Inside each robot arm one belt pulley must stand still while everything round it turns. It is held from below, through a hollow reducer and shaft. Design the member that holds it.

Measure from a plane 1 mm below the clamp's underside. The clamp has a 13 mm bore, 9.5 mm high. Its cap presses on a surface 4 mm from the axis, facing 105° clockwise from the pulley's pin, and rocks it by 3° for timing.

The reducer's input spins at about 2,100 rpm, with a 14 mm bore from 11 to 53 mm. The shaft's 17.6 mm bore starts at 55 mm. A bearing of 17 mm bore sits from 164 to 174 mm, and the pulley's hub from 174 to 188 mm. A 4 mm pin crosses the hub at 178.5 mm.

Peak torque is 8.3 N m. Twist moves the wafer, so keep it near 1 mrad at 2.4 N m. Quantity: 300 yearly.

Twist governs here, so the rod fills the room it has. It is 17 mm thick wherever the shaft and bearing allow, and necks to 13 mm only for the first 55 mm, through clamp and reducer. That leaves 0.5 mm to the spinning bore and 0.3 mm to the shaft.

In stainless steel, with G = 77 GPa, 44.5 mm of free neck and 123.5 mm of body twist 2400 × (44.5/2804 + 123.5/8200)/77000 = 1.0 mrad. Aluminium would twist about three times as much. At 8.3 N m the round neck sees about 19 MPa, and the section with the flat somewhat more.

The rod is turned from 303 and ground, since the bearing and pulley fit on its diameter. A milled flat 12 mm high gives the cap its full 9.5 mm of contact. The cross hole is reamed 3.98 mm, so the pin grips without play.

CAD program (build123d, mm):

```python
"""Anchor rod. Holds the shoulder pulley still, through the hollow shaft and reducer; it twists 1 mrad under 2.4 N m"""

import math
from build123d import *

ARM_GEAR = dict(d=62, h=18, out_d=44, out_h=12, shaft=18, bore=14, fix=56, fixes=6, out=37, outs=6, pilot=45)
Z_ARM_GEAR = 266
Z_SHAFT = Z_ARM_GEAR + ARM_GEAR["h"] + ARM_GEAR["out_h"]
ROD_D, ROD_NECK, ROD_FLAT, Z_ROD, ROD_L, Z_ROD_PIN = 17, 13, 4, 239, 188, 417.5  # the neck passes the reducer
CLAMP_AT = -15
DRIVEN = 0.02
CUT = Mode.SUBTRACT
HANGING = (Align.CENTER, Align.CENTER, Align.MAX)


def polar(r, angle):
    return r * math.cos(math.radians(angle)), r * math.sin(math.radians(angle))


def turned_by(angle, points, shift=(0, 0)):
    c, s = polar(1, angle)
    return [(shift[0] + x * c - y * s, shift[1] + x * s + y * c) for x, y in points]


def beside(angle, r, points):
    """Places (along, height) on an upright face that lies r from the axis and looks toward angle."""
    return [Rot(0, 0, angle) * Pos(r, y, z) * Rot(90, 0, 0) * Rot(0, 90, 0) for y, z in points]


def outline(*corners):
    """A polygon; a corner's third number is its radius."""
    with BuildSketch() as sketch:
        with BuildLine():
            radii = [c[2] if len(c) > 2 else 0 for c in corners]
            if any(radii):
                FilletPolyline(*[c[:2] for c in corners], radius=radii, close=True)
            else:
                Polyline(*corners, close=True)
        make_face()
    face = sketch.face()
    return face if face.normal_at().Z > 0 else -face


def slab(sketch, z0, z1, mode=Mode.ADD, plane=Plane.XY):
    extrude(plane.offset(z0) * sketch, z1 - z0, dir=plane.z_dir, mode=mode)


def turned(*corners):
    """A body of revolution from its section (diameter, z); a corner's third number is its chamfer."""
    points, section = [Vector(c[0] / 2, c[1]) for c in corners], []
    for k, (point, corner) in enumerate(zip(points, corners)):
        neighbours = points[k - 1], points[(k + 1) % len(points)]
        section += [point + (n - point).normalized() * corner[2] for n in neighbours] if len(corner) > 2 else [point]
    revolve(Plane.XZ * outline(*[(p.X, p.Y) for p in section]), Axis.Z)


def drill(places, d, depth):
    with Locations(*places):
        Cylinder(d / 2, depth, align=HANGING, mode=CUT)


neck = Z_SHAFT - 2 - Z_ROD
with BuildPart() as part:
    turned((0, 0), (ROD_NECK, 0, 0.8), (ROD_NECK, neck), (ROD_D, neck, 0.8), (ROD_D, ROD_L, 0.8), (0, ROD_L))
    slab(outline(*turned_by(CLAMP_AT, [(-8, -8), (8, -8), (8, -ROD_FLAT), (-8, -ROD_FLAT)])), 0, 12, CUT)
    drill(beside(0, ROD_D / 2, [(0, Z_ROD_PIN - Z_ROD)]), 4 - DRIVEN, ROD_D)

result = part.part
```
